Design the pinion that sits on the motor of a tiny servo. Take the pinion's underside as zero, heights upward.

The motor's shaft is 0.7 mm, with a straight knurl of 0.74 mm from 0.2 to 1.7, and ends at 2.3. The pinion must stay on it by itself. It turns at up to 58,000 rpm and carries 0.49 mN m at stall, with a film of grease.

It drives a wheel of 34 teeth, module 0.15, 20 degrees, 5.3 mm over the tips, at a centre distance of 3.3 mm. The wheel's face runs from 0.9 to 1.7 and can float up by 0.1. The reduction is 3.4 to 1. Pinion and motor go in together through a 3.7 mm hole.

The mould shop can't fill a ring of a quarter millimetre round a core pin, and it fills a flat acetal disc only from 0.8 mm. Yearly need: 200,000.

A reduction of 3.4 from 34 teeth means 10 teeth. At 20 degrees, 10 teeth are undercut unless shifted by (17 - 10) / 17 = 0.41, so I use 0.45, with 1.92 mm over the tips.

The root circle is 1.2 mm and the bore 0.68 mm, which leaves a ring of 0.26 mm. The shop can't fill that round a core pin, so the pinion is moulded solid, gated on its axis, then bored. For boring, a collet grips a flange 3.2 mm across and 0.5 mm thick under the teeth; it also passes the 3.7 mm hole. That flange is too thin for acetal here, so the material is PA6.

The bore is 0.02 mm tight on the plain shaft, and the knurl bites in further. At stall it has to hold only 0.49 / 0.35 = 1.4 N at the shaft's surface. The teeth run from 0.5 to 2.2 mm and cover the wheel wherever it floats.

The part in build123d (millimetres):

```python
"""Motor pinion."""

import math
from collections import namedtuple
from build123d import *

LEAD_IN = 0.1
HUB_PRESS = 0.02
A_TO_MOTOR = 3.3
MOTOR_SHAFT = 0.7
Teeth = namedtuple("Teeth", "module count shift angle tip root")
BACKLASH, TIP_PLAY = 0.025, 0.05


def involute(angle):
    return math.tan(angle) - angle


def mesh(module, pinion, wheel, distance, angle, shift, pinion_d, wheel_d):
    """A shifted pinion, and the wheel that runs with it at that centre distance; pinion_d and wheel_d are measured over the tips."""
    alpha = math.radians(angle)
    working = math.acos(module * (pinion + wheel) / 2 * math.cos(alpha) / distance)
    shifts = (pinion + wheel) * (involute(working) - involute(alpha)) / (2 * math.tan(alpha))
    return (Teeth(module, pinion, shift, angle, pinion_d / 2, distance - wheel_d / 2 - TIP_PLAY),
            Teeth(module, wheel, shifts - shift, angle, wheel_d / 2, distance - pinion_d / 2 - TIP_PLAY))


MOTOR_PINION, WHEEL_1 = mesh(0.15, 10, 34, A_TO_MOTOR, 20, 0.45, 1.92, 5.3)
LOW = 11.8
FLANGE_D, FLANGE_T, MOTOR_PINION_TOP = 3.2, 0.5, 14.0
UP = (Align.CENTER, Align.CENTER, Align.MIN)


def level(z):
    return Plane.XY.offset(z)


def polar(radius, degrees):
    return radius * math.cos(math.radians(degrees)), radius * math.sin(math.radians(degrees))


def bore(d, long, both_ends=True):
    """A straight bore along +Z with its lead-in."""
    r, ease = d / 2, LEAD_IN / 2
    far = [(r, long - ease), (r + ease, long)] if both_ends else [(r, long)]
    with BuildPart(mode=Mode.PRIVATE) as hole:
        with BuildSketch(Plane.XZ):
            Polygon((0, 0), (r + ease, 0), (r, ease), *far, (0, long), align=None)
        revolve(axis=Axis.Z)
    return hole.part


def toothed(teeth, tooth_at=None, gap_at=None):
    """A spur gear's outline, with a tooth or a gap in the direction given."""
    m, z, shift, angle, tip, root = teeth
    pitch, alpha = 360 / z, math.radians(angle)
    base = m * z / 2 * math.cos(alpha)

    def half_tooth(r):
        return math.degrees((math.pi / 2 + 2 * shift * math.tan(alpha) - BACKLASH / m / 2) / z + involute(alpha) - involute(math.acos(base / r)))

    def under(r):
        """How low an arc dips that is tangent to both flanks of a gap at the radius r."""
        gap = math.radians(pitch / 2 - half_tooth(r))
        return r * (math.cos(gap) - math.sin(gap) * math.tan(math.pi / 4 - (gap + math.acos(base / r)) / 2))

    start = min((base + (tip - base) * k / 500 for k in range(500)), key=lambda r: abs(under(r) - root))
    flank = [(r, half_tooth(r)) for r in (start + (tip - start) * (k / 4) ** 1.5 for k in range(5))]
    first = tooth_at if gap_at is None else gap_at + pitch / 2
    with BuildSketch(mode=Mode.PRIVATE) as outline:
        with BuildLine():
            for a in (first + k * pitch for k in range(z)):
                Spline([polar(r, a - half) for r, half in flank])
                ThreePointArc(polar(tip, a - flank[-1][1]), polar(tip, a), polar(tip, a + flank[-1][1]))
                Spline([polar(r, a + half) for r, half in flank[::-1]])
                ThreePointArc(polar(start, a + flank[0][1]), polar(root, a + pitch / 2), polar(start, a + pitch - flank[0][1]))
        make_face()
    return outline.sketch


bored = True

with BuildPart() as pinion:
    Cylinder(FLANGE_D / 2, FLANGE_T, align=UP)
    with BuildSketch(level(FLANGE_T)):
        add(toothed(MOTOR_PINION, tooth_at=180))
    extrude(amount=MOTOR_PINION_TOP - LOW - FLANGE_T)
    if bored:  # its hub is thinner than this shop can fill round a core pin, so it is moulded solid, then drilled and reamed
        add(bore(MOTOR_SHAFT - HUB_PRESS, MOTOR_PINION_TOP - LOW, both_ends=False), mode=Mode.SUBTRACT)

result = pinion.part
```
